A wheel's axle ends inside a hollow steel beam, and its nut and sprocket are reached through a 172 mm window in the beam's inner wall. This part closes the window against mud. About the axle's centre the wall has six M4 threads on a 190 mm circle, and its nearest edge is 104 mm away. A foam seal lies between, 0.8 thick once squeezed. The axle's end stays 9 mm behind the wall's outer face. On the other side the vehicle's hull passes 17.6 mm from that face as the beam rocks, with screw heads that stand 3.3 mm out from it, and a spanner has to work in the gap. There are four on each vehicle, 240 a year.

Nothing reaches out through the window, so the cover can be a plain flat disc, and the narrow gap beside the hull argues for just that. I laser cut it from 1.9 mm aluminium 5052 and powder coat it. On its seal it stands only 2.7 mm off the wall, which leaves almost 15 mm for screw heads and a spanner, and 11.6 mm where one of the hull's screw heads lies opposite. The cover's own M4 hexagon heads take 2.8 mm of that, so a spanner still gets in.

The diameter is 204 mm. That overlaps the window by 16 mm all round for the seal, leaves 4.7 mm of metal outside the screw holes, and stays 2 mm inside the beam's nearest edge, where a larger disc would catch brush. The six holes are 4.5 mm for M4, loose enough to find all the threads without a jig. The disc has no top or bottom and fits every wheel.

The part in build123d (millimetres):

```python
"""Axle cover."""

import math
from functools import cache
from build123d import *

POD_SHEET = 1.9
CLEAR = {3: 3.4, 4: 4.5, 5: 5.5, 6: 6.6, 8: 9, 10: 11, 12: 13}  # screw holes
COVER_D = 204
COVER_PCD = 190


def polar(r, degrees):
    return r * math.cos(math.radians(degrees)), r * math.sin(math.radians(degrees))


def bolt_circle(d, count, start=0, about=(0, 0)):
    return [(about[0] + x, about[1] + y) for x, y in (polar(d / 2, start + k * 360 / count) for k in range(count))]


def holes(points, d):
    """Takes round holes out of the sketch at hand."""
    with Locations(*points):
        add(Face(Wire.make_circle(d / 2)), mode=Mode.SUBTRACT)


def cover_outline(hole=CLEAR[4]):
    with BuildSketch(mode=Mode.PRIVATE) as cover:
        Circle(COVER_D / 2)
        holes(bolt_circle(COVER_PCD, 6), hole)
    return cover.sketch


@cache
def make_axle_cover():
    with BuildPart() as cover:
        extrude(cover_outline(), amount=POD_SHEET)
    return cover.part


result = make_axle_cover()
```
